Job: turn air pressure into push on the rod of a small spring-return cylinder, 4,000 a year. Zero is the piston's rear face; plus is toward the rod.

It slides in a 26.97 mm tube and is sealed by a 21.89 x 2.62 O-ring. Bearings guide the rod, so the piston must not touch the tube. The stops are flat and 22.225 mm apart: a 16 mm pad behind, and a ring of 17.9 to 19.7 mm in front. The stroke between them is 15.875 mm.

The rod is 304 stainless. Its 12.66 mm shoulder bears on the piston's front; its 9.56 mm tail is 6.45 mm long, with a cup 7.5 mm wide in the end. The joint must be airtight and permanent, with nothing past zero.

The return spring, 22.2 mm inside and 25.6 outside, pushes back with up to 56 N. Its far seat is at 33.6 mm with the rod home, and it is solid at 10.2 mm. Air pushes with up to 788 N.

The stops and the stroke leave 22.225 - 15.875 = 6.35 mm for the thickness. The rim takes 4.7 mm of it: a groove 3.1 mm wide between two lands of 0.8 mm. At full stroke the spring then has 13.0 mm, clear of its solid 10.2. The groove's root of 22.3 mm squeezes the ring by about a tenth, which keeps drag low.

The rim is 26.67 mm across, 0.15 mm clear of the tube on each side. In front, a 21.8 mm hub centres the spring and meets the forward stop.

The rod's cupped tail can be spread, so the 9.525 mm bore is a press fit for it, and a 90 degree countersink 1 mm deep takes the spread rim below the rear face. The thrust goes through the shoulder instead: even the full 788 N on about 42 mm² is 19 MPa.

6061-T6 carries that and is light to stop at each end. The piece is turned from bar and its bore reamed.

CAD program (OpenSCAD, mm):

```openscad
// Piston. The rear face is on z = 0.

$fn = 96;

INCH = 25.4;
LEAD_IN = 0.3;                  // usual chamfer of bores, seats and ends that go together
BORE = 26.97;
PISTON_D = BORE - 0.3;          // it rides on its seal and the rod's bushings, clear of the tube
PISTON_GROOVE_D = 22.3;
PISTON_GROOVE_W = 3.1;
PISTON_LAND = 0.8;
PISTON_RIM = PISTON_GROOVE_W + 2 * PISTON_LAND;
PISTON_T = INCH / 4;
HUB_D = 21.8;                   // centres the spring and meets the forward stop
PISTON_BORE = 3 / 8 * INCH;
PISTON_BORE_CHAMFER = 0.4;
RIVET_SINK = 1;                 // countersink of 90 degrees for the rod's riveted end

module piston() {
    rotate_extrude()
        polygon([
            // rear face and rear land
            [PISTON_BORE / 2 + RIVET_SINK, 0],
            [PISTON_D / 2 - LEAD_IN, 0],
            [PISTON_D / 2, LEAD_IN],
            [PISTON_D / 2, PISTON_LAND],
            // seal groove
            [PISTON_GROOVE_D / 2, PISTON_LAND],
            [PISTON_GROOVE_D / 2, PISTON_LAND + PISTON_GROOVE_W],
            // forward land
            [PISTON_D / 2, PISTON_LAND + PISTON_GROOVE_W],
            [PISTON_D / 2, PISTON_RIM - LEAD_IN],
            [PISTON_D / 2 - LEAD_IN, PISTON_RIM],
            // hub
            [HUB_D / 2, PISTON_RIM],
            [HUB_D / 2, PISTON_T - LEAD_IN],
            [HUB_D / 2 - LEAD_IN, PISTON_T],
            // bore
            [PISTON_BORE / 2 + PISTON_BORE_CHAMFER, PISTON_T],
            [PISTON_BORE / 2, PISTON_T - PISTON_BORE_CHAMFER],
            [PISTON_BORE / 2, RIVET_SINK]
        ]);
}

piston();
```
